To lock the height of a drum throne, a hand screw presses this small piece against a threaded spindle without spoiling the thread. Distances are from the spindle's axis: the thread's crests lie at 10 mm and its root at 8.5 mm, the flat floor of the groove is 2.3 mm wide and climbs at 6.4 degrees, and the screw's flat tip arrives at 13 mm through a 6.8 mm hole. The screw pushes with about 2,500 N, the spindle is steel and greased, and 5,000 pieces are needed a year.

The pad should wear before the steel spindle does, so it is brass, turned to a 6.5 mm slug that slides in the 6.8 mm hole.

Pressing on the crests would bruise them, so a tongue reaches down to the root instead. It is milled 2 mm thick, to lie on the 2.3 mm flat of the groove, and its end is hollowed to the root's 8.5 mm radius so that it beds along its whole width. The pressure is about 2,500/(2 × 6.5) = 190 N/mm², which half-hard brass stands.

The shoulders beside the tongue stop at 10.3 mm, 0.3 mm clear of the crests, so all the force goes to the root. The round body lets the pad turn to the groove's 6.4 degrees by itself.

CAD program (CadQuery, mm):

```python
"""Pressure pad."""

import cadquery as cq

PAD_D = 6.5
PAD_BACK = 13
PAD_SHOULDER = 10.3
PAD_TONGUE = 2
ROOT_D = 17

pad = (
    cq.Workplane("XY", origin=(0, 0, PAD_BACK))
    .circle(PAD_D / 2)
    .extrude(-(PAD_BACK - ROOT_D / 2 + 1))
)
sides = (
    cq.Workplane("XY")
    .pushPoints([(side * (PAD_TONGUE + PAD_D) / 2, 0) for side in (-1, 1)])
    .rect(PAD_D, 2 * PAD_D)
    .extrude(PAD_SHOULDER)
)
root = cq.Workplane("YZ").circle(ROOT_D / 2).extrude(PAD_D / 2, both=True)

result = pad.cut(sides).cut(root)
```
